- Job: the standing part of an ornamental miniature farm pump. It shows foot, barrel and spout, and carries the handle. No water flows.
- Datum: centre of the underside; x toward the spout, z up.
- Handle: a 5 mm thick lug turns on an M5 × 16 countersunk screw along y, at x −44.5, z 165. The body stops it at both ends of a 40° swing.
- Stop faces on the handle: hanging, a 10.5 mm thick flat, 7.2 mm outside the screw's centre, its top leaning 6° away from the pump; raised, a nose of radius 1.5 centred 5.9 mm spoutward of the screw and 7.9 mm below it.
- Rod: 5 mm wire, hung from a pin that moves from (−17.5, 202.5) to (0.3, 176.4). Its shank lies 7 mm spoutward of the pin and ends 93 mm below. The body steers it without binding.
- Load about the screw: 5.65 N·m against the hanging stop, 5.9 N·m against the raised one.
- Room: 60 mm along y, 100 mm toward the spout. Mass up to 0.85 kg.
- Porch use, some rain. 5,000 a year.

The body needs weight, a hollow wider than its openings and a strong fork, so it is one grey iron sand casting, parted on the plane through spout and arm.

- The rod leans as its pin moves sideways, so the hole in the cap is 13 mm for a 5 mm wire.
- Below it a core leaves a 25 mm hollow with a 4.75 mm barrel wall. A straight 13 mm hole would add 0.15 kg. The core runs out through the foot, which holds its lower end.
- The spout is solid, with only a shallow blind hole in its mouth.
- The arm is 16 mm thick and cast solid. A 6 mm slot is cut afterwards, leaving 5 mm cheeks, both tapped M5.
- The cheeks' rounded heels stop the hanging handle with a 4.9 mm lever about the screw, which makes 5650/4.9 = 1150 N. The raised handle's nose meets the slot's sloping floor with a 7.8 mm lever.
- The 51 mm foot is faced flat.

CAD program (FreeCAD, mm):

```python
"""Body."""

import FreeCAD as App
import Part
from FreeCAD import Vector
from math import acos, copysign, cos, pi, radians, sin, tan

DRAFT = 2  # also on the top of the cap and under the mouth
EDGE_R, CORNER_R, ROOT_R = 1, 2, 3
FOOT_D, FOOT_RIM, FOOT_H, FOOT_R = 51, 3.5, 7.5, 2.5
STEP_D, STEP_H, STEP_R = 31, 10, 1.5
NECK_D = 27
BEADS = [(22.5, 30.5), (43, 32.5)]  # height, diameter
BEAD_H, BLEND_R = 9, 6
BARREL_D, BARREL_Z, SHOULDER_H = 34.5, 58, 4
CAP_D, CAP_FLAT_D, CAP_Z, CAP_TOP = 44.5, 41, 118, 126
GUIDE_D = 13
HOLLOW_D, HOLLOW_Z, HOLLOW_TOP, HOLLOW_PEAK = 25, 63, 118, 122  # cored hollow
BORE_D = 13  # the core runs out through the foot
SPOUT = [(10, 63.5, 10, 84.5, 20.5), (32, 66, 32, 85, 19), (52, 68, 54, 86, 17.5), (59.5, 69, 71, 86.5, 17),
         (61.5, 68.5, 79, 82, 17), (61.5, 67, 79.5, 71, 18), (59.5, 63.5, 82.5, 63.5, 23)]
MOUTH_X, MOUTH_Z, LIP_D, LIP_H = 71, 61, 25, 4
MOUTH_D, MOUTH_DEPTH, DRILL_POINT = 13, 3, 118  # blind hole in the mouth
NUB_X, NUB_Z, NUB_D, NUB_L, NUB_LEAN = 74.5, 93, 9, 16, 12  # the top of the bucket hook, a round peg that leans outward
FULCRUM = (-44.5, 165)
ARM = [((-51.6, 157.6), 1.5), ((-49.5, 172), 7.5), ((-38.5, 172), 5), ((-12.5, 122), 2), ((-18, 119.5), 2), ((-26.5, 125), 5),
       ((-44.2, 159), 4)]  # corner, radius
ARM_T = 16  # over both cheeks
SLOT_W, SLOT_SLOPE = 6, 15
SLOT_DEPTH = 7.8  # the floor falls away to both sides from a ridge so far under the fulcrum
SCREW_D = 5
SINK_D = 7.5


def rise(run):
    return run * tan(radians(DRAFT))


def directions(corners, i):
    """Unit vectors from a corner back to the one before and on to the next."""
    before, after = corners[i - 1], corners[(i + 1) % len(corners)]
    x, z = corners[i][0]
    x0, z0 = before[2] if len(before) == 3 else before[0]
    x1, z1 = after[0]
    return Vector(x0 - x, 0, z0 - z).normalize(), Vector(x1 - x, 0, z1 - z).normalize()


def rounded(corners, y=0):
    """A side view from its corners, each with its radius; a curved side is given by three points of its arc."""
    spans = []
    for i, corner in enumerate(corners):
        if len(corner) == 3:
            spans.append([Vector(x, y, z) for x, z in corner])
            continue
        (x, z), radius = corner
        at = Vector(x, y, z)
        if not radius:
            spans.append([at])
            continue
        back, on = directions(corners, i)
        half = back.getAngle(on) / 2
        reach = radius / tan(half)
        middle = at + (back + on).normalize() * (radius / sin(half) - radius)
        spans.append([at + back * reach, middle, at + on * reach])
    edges = []
    for span, following in zip(spans, spans[1:] + spans[:1]):
        if len(span) == 3:
            edges.append(Part.Arc(*span).toShape())
        if span[-1].distanceToPoint(following[0]) > 1e-6:
            edges.append(Part.LineSegment(span[-1], following[0]).toShape())
    return Part.Wire(edges)


def inset(corners, distance):
    """The corners and radii of a side view, counterclockwise, with all its sides moved inward."""
    moved = []
    for i, ((x, z), radius) in enumerate(corners):
        back, on = directions(corners, i)
        turn = back.cross(on).y  # negative in a hollow corner
        shift = (back + on) * (distance / turn)
        moved.append(((x + shift.x, z + shift.z), radius - copysign(distance, turn)))
    return moved


def turned(outline, origin=(0, 0, 0)):
    """A side view revolved about the upright axis through the origin."""
    return Part.Face(outline).revolve(Vector(0, 0, 0), Vector(0, 0, 1), 360).translated(Vector(*origin))


def bead(z, d):
    """The arcs of a bead on the neck, with a blend below and above."""
    neck = NECK_D / 2
    height = d / 2 - neck
    radius = (BEAD_H ** 2 / 4 + height ** 2) / (2 * height)
    centre = d / 2 - radius
    angle = acos((neck + BLEND_R - centre) / (radius + BLEND_R))
    reach = (radius + BLEND_R) * sin(angle)  # from the middle of the bead to the end of a blend
    half_x = neck + BLEND_R - BLEND_R * cos(angle / 2)
    half_z = reach - BLEND_R * sin(angle / 2)
    touch_x, touch_z = centre + radius * cos(angle), radius * sin(angle)
    return [
        ((neck, z - reach), (half_x, z - half_z), (touch_x, z - touch_z)),
        ((touch_x, z - touch_z), (d / 2, z), (touch_x, z + touch_z)),
        ((touch_x, z + touch_z), (half_x, z + half_z), (neck, z + reach)),
    ]


def column():
    neck, barrel, flat = NECK_D / 2, BARREL_D / 2, CAP_FLAT_D / 2
    corners = [((0, 0), 0), ((FOOT_D / 2, 0), 0),
               ((FOOT_D / 2, FOOT_RIM), FOOT_R), ((STEP_D / 2, FOOT_H), STEP_R), ((STEP_D / 2, STEP_H), STEP_R),
               ((neck, STEP_H + 1), STEP_R)]
    for z, d in BEADS:
        corners += bead(z, d)
    corners += [((neck, BARREL_Z - SHOULDER_H), ROOT_R), ((barrel, BARREL_Z), BLEND_R),
                ((barrel, CAP_Z - 1), EDGE_R * CORNER_R),
                ((flat, CAP_Z), (CAP_D / 2, (CAP_Z + CAP_TOP) / 2), (flat, CAP_TOP)),
                ((0, CAP_TOP + rise(flat)), 0)]
    return turned(rounded(corners))


def spout():
    rows = SPOUT
    for _ in range(2):  # cutting the corners twice blends the rows
        rows = [rows[0], *[[a + (b - a) * f for a, b in zip(p, q)] for p, q in zip(rows, rows[1:]) for f in (0.25, 0.75)], rows[-1]]
    sections = []
    for x0, z0, x1, z1, width in rows:
        under, upper = Vector(x0, 0, z0), Vector(x1, 0, z1)
        middle = (under + upper) * 0.5
        arc = Part.Ellipse(upper, middle - Vector(0, width / 2, 0), middle).toShape(0, pi)
        sections.append(Part.Wire([arc, Part.LineSegment(under, upper).toShape()]))
    half = Part.makeLoft(sections, True, False, False, 8)
    lip = rounded([((0, -rise(LIP_D / 2)), 0), ((LIP_D / 2, 0), CORNER_R), ((LIP_D / 2, LIP_H), CORNER_R), ((0, 2 * LIP_H), 0)])
    whole = half.fuse(half.mirror(Vector(0, 0, 0), Vector(0, 1, 0)))
    return whole.fuse(turned(lip, (MOUTH_X, 0, MOUTH_Z)))


def nub():
    peg = rounded([((0, -NUB_L), 0), ((NUB_D / 2 + rise(NUB_L), -NUB_L), 0), ((NUB_D / 2, -1), CORNER_R), ((0, 0), 0)])
    return turned(peg).rotated(Vector(0, 0, 0), Vector(0, 1, 0), NUB_LEAN).translated(Vector(NUB_X, 0, NUB_Z))


def arm():
    corners = ARM[::-1]
    cheek = rounded(inset(corners, rise(ARM_T / 2)), -ARM_T / 2)
    half = Part.makeLoft([rounded(corners), cheek], True, True)
    outside = min(half.Faces, key=lambda face: face.CenterOfMass.y)
    half = half.makeFillet(EDGE_R, outside.Edges)
    return half.fuse(half.mirror(Vector(0, 0, 0), Vector(0, 1, 0)))


def join(part, limb, radius):
    """Add a limb and fillet the edges where the two skins meet."""
    skins = [Part.Compound(each.Faces) for each in (part, limb)]

    def on_both(edge):
        middle = Part.Vertex(edge.valueAt((edge.FirstParameter + edge.LastParameter) / 2))
        return all(skin.distToShape(middle)[0] < 0.01 for skin in skins)

    joined = part.fuse(limb)
    return joined.makeFillet(radius, [edge for edge in joined.Edges if not edge.Degenerated and on_both(edge)])


def body_blank():
    """The body's outside, as it is cast."""
    part = column()
    for limb, radius in ((spout(), ROOT_R), (nub(), CORNER_R), (arm(), CORNER_R)):
        part = join(part, limb, radius)
    return part


def hollow(bottom, top):
    """The room inside the column, with the rod's hole in the cap."""
    room = rounded([((0, bottom), 0), ((BORE_D / 2, bottom), 0), ((BORE_D / 2, BARREL_Z - SHOULDER_H), ROOT_R),
                    ((HOLLOW_D / 2, HOLLOW_Z), ROOT_R), ((HOLLOW_D / 2, HOLLOW_TOP), ROOT_R), ((0, HOLLOW_PEAK), 0)])
    guide = Part.makeCylinder(GUIDE_D / 2, top - HOLLOW_TOP, Vector(0, 0, HOLLOW_TOP))
    return turned(room).fuse(guide)


body = body_blank().cut(hollow(0, CAP_TOP + 1))

box = Part.makeBox(3 * ARM_T, SLOT_W, 2 * ARM_T, Vector(-1.5 * ARM_T, -SLOT_W / 2, 0))
sides = [box.rotated(Vector(0, 0, 0), Vector(0, 1, 0), slope) for slope in (SLOT_SLOPE, -SLOT_SLOPE)]
slot = sides[0].fuse(sides[1]).removeSplitter()
body = body.cut(slot.translated(Vector(FULCRUM[0], 0, FULCRUM[1] - SLOT_DEPTH)))

head = Vector(FULCRUM[0], -ARM_T / 2, FULCRUM[1])
body = body.cut(Part.makeCylinder(SCREW_D / 2, 2 * ARM_T, head, Vector(0, 1, 0)))
body = body.cut(Part.makeCone(SINK_D / 2, 0, SINK_D / 2, head, Vector(0, 1, 0)))

point = MOUTH_D / 2 / tan(radians(DRILL_POINT / 2))
drill = rounded([((0, -1), 0), ((MOUTH_D / 2, -1), 0), ((MOUTH_D / 2, MOUTH_DEPTH), 0), ((0, MOUTH_DEPTH + point), 0)])
body = body.cut(turned(drill, (MOUTH_X, 0, MOUTH_Z)))

result = body
Part.show(result)
```
